This is the body of a wooden corkscrew: one hand grips it against 2.5 N m while it stands on a bottle and a threaded spindle climbs out of its top, drawing the cork up inside with 400 N. Heights are from the mouth. Lips of 27 to 30 mm must centre themselves and stop below 11 mm, and a cork 24 mm across must pass. The spindle has a left-hand thread, 20 mm over the crests and 16 mm at the roots, 6 mm pitch, 60 degree flanks, with grooves 2 mm wide at the bottom. Its 24.5 mm collar has its top at 15.5 mm when down, and must be stopped after rising 50 mm. A handle's flat, 24 mm across, lands at 84 mm. It lives in damp kitchens and a box 50 mm deep; 20,000 are needed a year.

The cork's pull presses the lip into the mouth, so I make the seat a steep cone, from 33 to 25.5 mm. It takes the lips 5.7 to 9.9 mm deep. Without friction it puts about 180 N of hoop tension into 57 mm² of wood, or 3 MPa, which beech can take across the grain.

The chamber carries on at 25.5 mm: wide enough for the cork, too narrow for the glass. Its roof at 65.5 mm stops the collar. The remaining 18.5 mm holds three turns of thread, cut 0.5 mm larger than the spindle's for swelling, with a lead-in at the top.

Grain runs along the axis. The blank is bored, threaded and chamfered on the lathe, and the bores narrow from the mouth so that they can be cut in line. Eight flats are then routed for grip, tapering from about 40 to 30 mm across. They leave 3.4 mm of wall at the chamber's roof. The outside is varnished.

CAD program (CadQuery, mm):

```python
"""Barrel."""

from math import ceil, cos, radians, sin, tan
import cadquery as cq

PITCH = 6
THREAD_D = 20
THREAD_ROOT_D = 16
THREAD_ANGLE = 60
THREAD_FLAT = 2  # width at the bottom of the groove
THREAD_PLAY = 0.5  # on the diameter, in the barrel
THREAD_LEAD_IN = 1
STROKE = 50  # for corks of 38, 45 and 49
BARREL_L = 84
FLATS = 8
FLATS_AT_MOUTH = 40.5
FLATS_AT_TOP = 30
RIM_D = 37
RIM_CHAMFER = 57  # degrees from the end face
TOP_D = 25
TOP_CHAMFER = 40
MOUTH_D = 36
SEAT_D, SEAT_DEPTH = 33, 12  # a steep cone behind the mouth's chamfer, for a bottle's lip of 27 to 30
CHAMBER_D = 25.5  # clears a 24 mm cork
FOOT_HEIGHT = 11.5  # over the mouth when run down, clear of the smallest lip
COLLAR_H = 4
CHAMBER_DEPTH = FOOT_HEIGHT + COLLAR_H + STROKE
MOUTH_CHAMFER = (MOUTH_D - SEAT_D) / 2


def slope(degrees):
    return tan(radians(degrees))


def flats_outline(across):
    """Corners of the regular outline with a flat facing +x."""
    half = radians(180 / FLATS)
    corner_r = across / 2 / cos(half)
    return [(corner_r * cos((2 * i + 1) * half), corner_r * sin((2 * i + 1) * half)) for i in range(FLATS)]


def thread_grooves(bottom_d, open_d, flat, top, length):
    """Turns of a left-hand groove that crosses +x at the height top and runs down for length."""
    wide = flat + abs(open_d - bottom_d) * slope(THREAD_ANGLE / 2)
    helix = cq.Wire.makeHelix(PITCH, PITCH, bottom_d / 2, lefthand=True)
    turn = (
        cq.Workplane("XZ")
        .polyline([(bottom_d / 2, -flat / 2), (open_d / 2, -wide / 2), (open_d / 2, wide / 2), (bottom_d / 2, flat / 2)])
        .close()
        .sweep(helix, isFrenet=True)
    )
    return [turn.translate((0, 0, top - k * PITCH)) for k in range(ceil(length / PITCH) + 2)]


nut_r, out_r = (THREAD_ROOT_D + THREAD_PLAY) / 2, FLATS_AT_MOUTH * 0.6
barrel = (
    cq.Workplane("XY")
    .polyline(flats_outline(FLATS_AT_MOUTH))
    .close()
    .workplane(offset=BARREL_L)
    .polyline(flats_outline(FLATS_AT_TOP))
    .close()
    .loft(ruled=True)
)

# chamfered ends, bottle seat, cork chamber and the thread's core
turned = (
    cq.Workplane("XZ")
    .polyline([
        (MOUTH_D / 2, 0), (RIM_D / 2, 0), (out_r, (out_r - RIM_D / 2) * slope(RIM_CHAMFER)),
        (out_r, BARREL_L - (out_r - TOP_D / 2) * slope(TOP_CHAMFER)), (TOP_D / 2, BARREL_L),
        (nut_r + THREAD_LEAD_IN, BARREL_L), (nut_r, BARREL_L - THREAD_LEAD_IN), (nut_r, CHAMBER_DEPTH),
        (CHAMBER_D / 2, CHAMBER_DEPTH), (CHAMBER_D / 2, SEAT_DEPTH), (SEAT_D / 2, MOUTH_CHAMFER),
    ])
    .close()
    .revolve(360, (0, 0, 0), (0, 1, 0))
)
barrel = barrel.intersect(turned)

for groove in thread_grooves(THREAD_D + THREAD_PLAY, THREAD_ROOT_D, THREAD_FLAT, BARREL_L, BARREL_L - CHAMBER_DEPTH):
    barrel = barrel.cut(groove)

result = barrel
```
